An arm carries one motor of a quadcopter that beginners crash often. One kind of arm must fit all four corners, left and right being mirror images.

Datum: frame centre, for the rear right arm.

- Motor axis at (72.0, 85.8). M3 screws on 16 to 19 mm circles, with a shaft clip turning at the centre. The motor is 28 mm across.
- Two M3 screws at (26.5, 18.5) and (35.5, 10) hold and locate the root between two flat plates. The plates end on a line from (39.8, 19.2) to (29.9, 24.8).
- The opposite arm's root meets this one at y = 0.
- Circuit boards fill a 40 mm square about the frame centre.
- Thrust 17 N upward. The motor should lift no more than 1 mm.
- Motor wires are taped along it.
- The maker has no carbon-fibre sheet.
- 12,000 a year.

Left and right differ only by turning the part over, so I make it flat, with the same chamfers and hole lead-ins on both faces. It is 5 mm carbon laminate, bought in ready cut, as the maker has no such sheet.

The moment is greatest at the plates' edge, 74 mm from the motor: 17 × 74 = 1,260 N mm. The shank is 12 mm wide there and sees about 26 MPa, under a tenth of what the laminate bears. Toward the motor it narrows to under 10 mm.

Stiffness sets the material. In phenolic laminate of the same size the motor would lift about 2.4 mm, 1.4 mm too much. Carbon laminate has a modulus of about 50,000 MPa along its weave, and the shank averages 11 mm wide, so I = 115 mm⁴ and the lift is 17 × 74³ / (3 × 50,000 × 115) = 0.4 mm, within the 1 mm allowed. The weave must run along the arm, as the laminate is far softer on the diagonal. Carbon also conducts: the root stays 2.1 mm clear of the circuit boards, and the motor wires need sound insulation under their tape.

The root holes are 3.05 mm, because play between them grows nearly sevenfold at the motor. The root stops 0.05 mm short of the centre line, so the opposite arm helps to keep it square.

Four radial slots take the range of motor circles round an 8 mm hole for the clip. The tip runs 26.5 mm beyond the motor axis and meets an obstacle before the 14 mm radius motor does.

CAD program (build123d, mm):

```python
"""Arm. The origin is the motor's centre, on the underside of the rear right arm; x runs outward along the arm."""

import math
from build123d import *

ARM_T = 5                            # carbon laminate, bought in ready cut, its weave along x
ARM_CHAMFER = 0.5
UNDERSIDE = Plane.XY.rotated((180, 0, 0))
ROOT_HOLE, LEAD_IN = 3.05, 0.3       # the arm screws are the arms' dowels as well
ROOT_INNER, ROOT_OUTER = (35.5, 10), (26.5, 18.5)   # the two screws of the rear arm; the front arm mirrors them
WHEELBASE, MOTOR_ANGLE, ARM_ANGLE = 224, 50, 59.5
MOTOR = (WHEELBASE / 2 * math.cos(math.radians(MOTOR_ANGLE)), WHEELBASE / 2 * math.sin(math.radians(MOTOR_ANGLE)))
MOTOR_BORE, MOTOR_PCD, MOTOR_SLOT_W = 8, (16, 19), 3.1      # 2207 / 2306 motor base: M3 on 16 to 19 mm
ARM_HEAD = [(-13.6, 4.8, 9), (-7.6, 11.3, 2), (-3.2, 10.4, 2), (-1.3, 8.3, 2), (1.9, 8.3, 2), (3.8, 10.5, 2),
            (8.6, 11.3, 2), (11, 8.8, 3), (21.5, 5.9, 22), (27.6, 0, 2.5)]
ARM_WINDOW = [(8.9, 0, 1.2), (13, 3.9, 1.5), (22, 0, 0.9)]
ROOT_BACK, ROOT_FRONT, ROOT_GAP = 39.8, 30.8, 0.1           # roots butt on the centre line
SHANK_BACK, SHANK_FRONT = (ROOT_BACK, 19.2), (29.4, 25.1)
ROOT_LOBE = [(20.1, 20.1, 4.2), (ROOT_FRONT, 5.5, 3)]       # of the roots and the clamp plates, concentric with the outer screw


def flipped(corners, sx=1, sy=1):
    return [(sx * x, sy * y, r) for x, y, r in corners]


def whole(half):
    """The corners of one side, and back along the other."""
    return half + flipped([c for c in reversed(half) if c[1]], sy=-1)


def outline(corners):
    """A flat shape from its corners, each rounded to its own radius."""
    with BuildSketch() as shape:
        with BuildLine():
            FilletPolyline([c[:2] for c in corners], radius=[c[2] for c in corners], close=True)
        make_face()
    face = shape.face()
    return face if face.normal_at().Z > 0 else -face


def on_arm(x, y, r=0):
    """A corner of the frame in the coordinates of the rear +y arm."""
    v = Vector(x - MOTOR[0], y - MOTOR[1]).rotate(Axis.Z, -ARM_ANGLE)
    return v.X, v.Y, r


def rims(part):
    """The outer edges of both faces of a plate."""
    faces = part.faces().filter_by(Plane.XY).sort_by(Axis.Z)
    return faces[0].outer_wire().edges() + faces[-1].outer_wire().edges()


root = [(*SHANK_BACK, 3), (ROOT_BACK, ROOT_GAP / 2, 1), (ROOT_FRONT, ROOT_GAP / 2, 1), *reversed(ROOT_LOBE), (*SHANK_FRONT, 1.5)]
with BuildPart() as arm:
    extrude(outline(whole(ARM_HEAD) + [on_arm(*c) for c in root]), ARM_T)
    chamfer(rims(arm), ARM_CHAMFER)
    with BuildSketch():
        Circle(MOTOR_BORE / 2)
        with PolarLocations(sum(MOTOR_PCD) / 4, 4, start_angle=45):
            SlotCenterToCenter((MOTOR_PCD[1] - MOTOR_PCD[0]) / 2, MOTOR_SLOT_W)
        add(outline(whole(ARM_WINDOW)))
    extrude(amount=ARM_T, mode=Mode.SUBTRACT)
    with Locations([on_arm(*spot)[:2] for spot in (ROOT_INNER, ROOT_OUTER)]), Locations(Plane.XY.offset(ARM_T), UNDERSIDE):
        CounterSinkHole(ROOT_HOLE / 2, ROOT_HOLE / 2 + LEAD_IN, counter_sink_angle=90)

result = arm.part
```
